Design the servo's output member, from last gear to horn. It takes 0.61 N m at stall, 0.2 lasting, and 61 N sideways at the horn. Heights are from the lower bearing's underside.

- Bearings: 6 x 10 x 2.5, at 0 and 8.2. The lower one's bore sits on a fixed post, the upper one's rim in the cover.
- Driver: 13 teeth, module 0.4, 20 degrees, shift +0.35, 11.0 mm away, from 1.8 to 5.9, reduction 42 to 13. Above it a 14.5 mm wheel reaches 7.9.
- Horn: 25-tooth, 5.9 mm spline, M3 screw. The cover ends at 11.8.
- Stop: a 1.5 x 5 spring pin at radius 6.2, rising to 7.9.
- Sensor coupler: a 6.6 mm press-in disc from 2.7 to 4.4, with a 1.55 mm peg, 0.9 long, at radius 1.9 opposite the stop pin.

The upper bearing must come off by hand. 100,000 a year.

Gear, shaft and spline are one piece, so no joint between them can work loose under 0.61 N m. Free-cutting brass lets me turn it from both ends, broach the spline and hob the teeth.

The gear has 42 teeth, shifted -0.35 to hold the 11.0 mm centres. Its face is 3.8 mm wide for 0.61 N m / 8.4 mm = 73 N. Repeated stalls will mark these flanks in time.

The lower bearing is pressed 0.012 mm into a 12 mm hub, which leaves a 1 mm wall round it. Deeper in the same bore is a 6.5 mm pocket that grips the coupler, with a 1.5 mm hole for its peg.

A 6.8 mm collar carries the upper bearing and clears the neighbouring wheel by 0.3 mm. The journal is 5.99 mm, so that bearing slides off by hand.

The weakest section of the shaft is the 5.1 mm neck under the spline, with the M3 thread inside: 27 MPa in torsion at stall.

The model, in CadQuery:

```python
"""Output gear."""

import math
import cadquery as cq

LEAD_IN = 0.3
PRESSURE_ANGLE = 20
SLOW_SHIFT = 0.35
SLOW_BACKLASH = 0.03
WHEEL_MODULE, WHEEL_TEETH, WHEEL_SHIFT = 0.4, 42, -SLOW_SHIFT
EDGE = 0.1
BEARING_D = 10
BEARING_W = 2.5
OUTER_RING_BORE = 8.8
RING_RELIEF = 0.2
BEARING_PRESS = 0.012  # of the lower bearing in the gear
JOURNAL_D = 5.99  # the upper bearing overhangs the 14.5 mm wheel above the driver, so it goes on and off by hand
OUTPUT_HUB_D, OUTPUT_HUB_H, OUTPUT_WHEEL_T = 12, 1.8, 3.8
COLLAR_D, COLLAR_TOP = 6.8, 8.2
JOURNAL_TOP, NECK_D = 11.6, 5.1
SPLINE_TEETH, SPLINE_D, SPLINE_ROOT_D, SPLINE_LAND = 25, 5.9, 5.25, 0.12  # 25T servo horn spline
SPLINE_L, SPLINE_CHAMFER, OUTPUT_H = 3.5, 0.55, 15.9
HORN_THREAD, HORN_TAP_DRILL, HORN_THREAD_DEPTH, HORN_DRILL_DEPTH, HORN_SINK_D = 3, 2.5, 5.5, 7.2, 3.3  # M3 horn screw
COUPLER_D = 6.5
COUPLER_T = 1.7
PEG_D = 1.5
PEG_R = 1.9
PEG_HOLE_DEPTH = 1.1
STOP_PIN_D = 1.5
STOP_PIN_R = 6.2
STOP_PIN_DEPTH = 2.7
OUTPUT_FACE = OUTPUT_HUB_H + OUTPUT_WHEEL_T
COUPLER_Z = BEARING_W + RING_RELIEF
WHEEL_TIP_D = WHEEL_MODULE * (WHEEL_TEETH + 2 + 2 * WHEEL_SHIFT)
WHEEL_ROOT_D = WHEEL_MODULE * (WHEEL_TEETH - 2.5 + 2 * WHEEL_SHIFT)


def tan(degrees):
    return math.tan(math.radians(degrees))


def polar(radius, radians):
    return radius * math.cos(radians), radius * math.sin(radians)


def tooth_gaps():
    """The gaps between involute teeth; one tooth points along +x."""
    pressure = math.radians(PRESSURE_ANGLE)
    base = WHEEL_MODULE * WHEEL_TEETH * math.cos(pressure) / 2
    root, outer = WHEEL_ROOT_D / 2, WHEEL_TIP_D / 2 + 0.05 * WHEEL_MODULE
    tooth = (math.pi / 2 + 2 * WHEEL_SHIFT * math.tan(pressure) - SLOW_BACKLASH / WHEEL_MODULE) / WHEEL_TEETH

    def flank(radius, side):
        slope = math.acos(min(base / radius, 1))
        half_tooth = tooth + math.tan(pressure) - pressure - math.tan(slope) + slope
        return polar(radius, side * (math.pi / WHEEL_TEETH - half_tooth))

    middle = base + 0.4 * (outer - base)
    gap = (
        cq.Workplane("XY", origin=(0, 0, OUTPUT_HUB_H))
        .moveTo(*flank(root, 1))
        .lineTo(*flank(base, 1))
        .threePointArc(flank(middle, 1), flank(outer, 1))
        .lineTo(outer + WHEEL_MODULE, 0)
        .lineTo(*flank(outer, -1))
        .threePointArc(flank(middle, -1), flank(base, -1))
        .lineTo(*flank(root, -1))
        .close()
        .extrude(OUTPUT_WHEEL_T)
        .val()
    )
    return (
        cq.Workplane("XY")
        .polarArray(0, 180 / WHEEL_TEETH, 360, WHEEL_TEETH)
        .eachpoint(lambda loc: gap.moved(loc))
    )


def turned(*points):
    """A round piece, revolved from its half section as (radius, z)."""
    return cq.Workplane("XZ").polyline(points).close().revolve(360, (0, 0, 0), (0, 1, 0))


def output_outline():
    """The output gear's turned outside as (radius, z), from the spline's end to the hub's underside."""
    spline, neck, journal, collar = SPLINE_D / 2, NECK_D / 2, JOURNAL_D / 2, COLLAR_D / 2
    wheel, hub, foot = WHEEL_TIP_D / 2, OUTPUT_HUB_D / 2, OUTPUT_H - SPLINE_L
    return [(spline - SPLINE_CHAMFER, OUTPUT_H), (spline, OUTPUT_H - SPLINE_CHAMFER), (spline, foot), (neck, foot),
            (neck, JOURNAL_TOP), (journal - LEAD_IN, JOURNAL_TOP), (journal, JOURNAL_TOP - LEAD_IN), (journal, COLLAR_TOP),
            (collar, COLLAR_TOP), (collar, OUTPUT_FACE), (wheel - 2 * EDGE, OUTPUT_FACE), (wheel, OUTPUT_FACE - 2 * EDGE),
            (wheel, OUTPUT_HUB_H + 2 * EDGE), (wheel - 2 * EDGE, OUTPUT_HUB_H), (hub, OUTPUT_HUB_H), (hub, EDGE), (hub - EDGE, 0)]


def output_pocket():  # the bores for the lower bearing and the coupler, from the mouth inward
    seat, relief, coupler = (BEARING_D - BEARING_PRESS) / 2, OUTER_RING_BORE / 2, COUPLER_D / 2
    return [(seat + LEAD_IN, 0), (seat, LEAD_IN), (seat, BEARING_W), (relief, BEARING_W), (relief, COUPLER_Z),
            (coupler + LEAD_IN, COUPLER_Z), (coupler, COUPLER_Z + LEAD_IN), (coupler, COUPLER_Z + COUPLER_T), (0, COUPLER_Z + COUPLER_T)]


def drilled(diameter, depth):
    """A blind hole that goes down from z = 0 and ends in the drill's point."""
    return turned((0, 0), (diameter / 2, 0), (diameter / 2, -depth), (0, -depth - diameter / 2 * tan(20)))


def horn_hole():
    """The countersunk, threaded hole for the horn screw, down from z = 0."""
    sink, thread, drill = HORN_SINK_D / 2, HORN_THREAD / 2, HORN_TAP_DRILL / 2
    return turned((0, 0), (sink, 0), (thread, thread - sink), (thread, -HORN_THREAD_DEPTH), (drill, -HORN_THREAD_DEPTH),
                  (drill, -HORN_DRILL_DEPTH), (0, -HORN_DRILL_DEPTH - drill * tan(20)))


def spline_outline():
    """The corners of the spline's vee teeth."""
    pitch, land = 2 * math.pi / SPLINE_TEETH, SPLINE_LAND / SPLINE_D
    corners = ((SPLINE_D + 0.02, -land), (SPLINE_D + 0.02, land), (SPLINE_ROOT_D, pitch / 2))
    return [polar(diameter / 2, k * pitch + turn) for k in range(SPLINE_TEETH) for diameter, turn in corners]


spline_gaps = (
    cq.Workplane("XY", origin=(0, 0, OUTPUT_H))
    .circle(COLLAR_D / 2)
    .polyline(spline_outline())
    .close()
    .extrude(-SPLINE_L)
)

gear = (
    turned((0, OUTPUT_H), *output_outline(), *output_pocket())
    .cut(tooth_gaps())
    .cut(spline_gaps)
    .cut(horn_hole().translate((0, 0, OUTPUT_H)))
)
# holes for the stop pin and the coupler's peg
gear = gear.cut(drilled(STOP_PIN_D, STOP_PIN_DEPTH).translate((STOP_PIN_R, 0, OUTPUT_FACE)))
gear = gear.cut(
    drilled(PEG_D, PEG_HOLE_DEPTH)
    .rotate((0, 0, 0), (1, 0, 0), 180)
    .translate((-PEG_R, 0, COUPLER_Z + COUPLER_T))
)

result = gear
```
